This plug closes the fixed end of a soft vacuum tube, lets the air in and fastens the tube to a plate. Depths are from the tube's mouth, which is hexagonal: 35 mm across corners at the mouth, narrowing in a cone to 32 mm at 1.5 mm, a bead of that size to 2.4 mm, then about 34 mm wide behind it. The plate lies on the mouth and has two seats, 7.4 mm across and 4 mm deep, 10 mm either side of the axis, with 2.9 mm tapping screws that reach 1.9 mm below the mouth. A 10 mm slot in the plate leaves room for an M5 elbow with a 4.5 mm thread and a seal under its 7 mm body. At 80 kPa of vacuum, ambient air pushes the plug inward with about 58 N. It must be airtight; make twelve a year.

Vacuum pushes the plug inward, so its flank rests on the tube's conical seat, and a barb 33.6 mm across corners snaps behind the bead to hold it the other way. A gap of 0.1 mm takes adhesive, which also seals the print. The hexagon lets it go in any of six ways round.

Two 7 mm bosses, 4 mm high, fit the plate's seats and set the angle. Their pilot holes are blind, 6.4 mm deep, with 1.6 mm left below, so the screws open no leak.

ABS threads wouldn't last for the elbow, so an M5 insert is melted in from the tube's side. Its knurl then lies inside the seal, which bears on an unbroken 9 mm pad. The plug is 4 mm thick, hollowed to a 2 mm floor beside the bosses, and printed solid with the bosses upward.

CAD program (CadQuery, mm):

```python
"""Port plug. Snaps behind the tube's bead, any of six ways round, and stops on its conical seat; two bosses with blind pilot holes clock it in the port plate."""

import cadquery as cq

GLUE_GAP = 0.1
LEAD_IN = 0.4
LAND_W = 2
INSERT_L = 4
TAPPING_PILOT = 2.3
SIDES = 6
TUBE_R = 18
COLLAR_BORE_R = 16.9
COLLAR_L = 4
BEAD_R, BEAD_L, BEAD_FLANK, MOUTH_R = 16, 2.4, 0.2, 17.5  # a bead inside the collar, behind a conical seat
PORT_BOSS_Y, PORT_BOSS_D, PORT_BOSS_H, PORT_PILOT_L = 10, 7, 4, 6.4
PORT_NOSE_L, PORT_RIM, PORT_POCKET_R, PORT_FLOOR = 1, 0.8, 14.4, 2  # the plug's lead-in, rim and pockets
PORT_INSERT_D, PORT_CLEAR, PORT_PAD_D, PORT_PAD_H = 6.4, 5.2, 9, 1  # hole of an M5 heat-set insert, and the sealing pad over it
PORT_BOSSES = [(0, s * PORT_BOSS_Y) for s in (-1, 1)]


def hexagonal(*rows):
    """A solid through hexagons, each given as (radius at the corners, z)."""
    wires = [cq.Workplane("XY", origin=(0, 0, z)).polygon(SIDES, 2 * radius).val() for radius, z in rows]
    return cq.Workplane(obj=cq.Solid.makeLoft(wires, True))


barb_r, neck_r, neck_z = COLLAR_BORE_R - GLUE_GAP, BEAD_R - GLUE_GAP, -BEAD_L - GLUE_GAP
plug = hexagonal((barb_r - PORT_NOSE_L, -COLLAR_L), (barb_r, PORT_NOSE_L - COLLAR_L), (barb_r, neck_z - BEAD_FLANK), (neck_r, neck_z), (neck_r, neck_r - MOUTH_R),
                 (MOUTH_R - PORT_RIM, -PORT_RIM), (MOUTH_R - PORT_RIM, 0))

pocket_z = PORT_FLOOR - COLLAR_L
pockets = (
    cq.Workplane("XY").polygon(SIDES, 2 * PORT_POCKET_R).extrude(pocket_z)
    .cut(cq.Workplane("XY").rect(PORT_BOSS_D + LAND_W, 2 * TUBE_R).extrude(pocket_z))
    .cut(cq.Workplane("XY").circle(PORT_INSERT_D).extrude(pocket_z))
)
bosses = cq.Workplane("XY").pushPoints(PORT_BOSSES).circle(PORT_BOSS_D / 2).extrude(PORT_BOSS_H)
pilots = (
    cq.Workplane("XY", origin=(0, 0, PORT_BOSS_H))
    .pushPoints(PORT_BOSSES).circle(TAPPING_PILOT / 2).extrude(-PORT_PILOT_L)
)
plug = plug.cut(pockets).union(bosses).edges(">Z").chamfer(LEAD_IN).cut(pilots)

# The insert is melted in from the tube's side, so that its knurl lies inside the elbow's seal.
pad = cq.Workplane("XY").circle(PORT_PAD_D / 2).extrude(PORT_PAD_H)
pocket = (
    cq.Workplane("XZ")
    .polyline([(0, -INSERT_L), (PORT_INSERT_D / 2, -INSERT_L), (PORT_INSERT_D / 2, 0), (0, PORT_INSERT_D / 2)])
    .close()
    .revolve(360, (0, 0), (0, 1))
)
clearance = cq.Workplane("XY", origin=(0, 0, -COLLAR_L)).circle(PORT_CLEAR / 2).extrude(COLLAR_L + PORT_BOSS_H)

result = plug.union(pad).cut(pocket).cut(clearance)
```
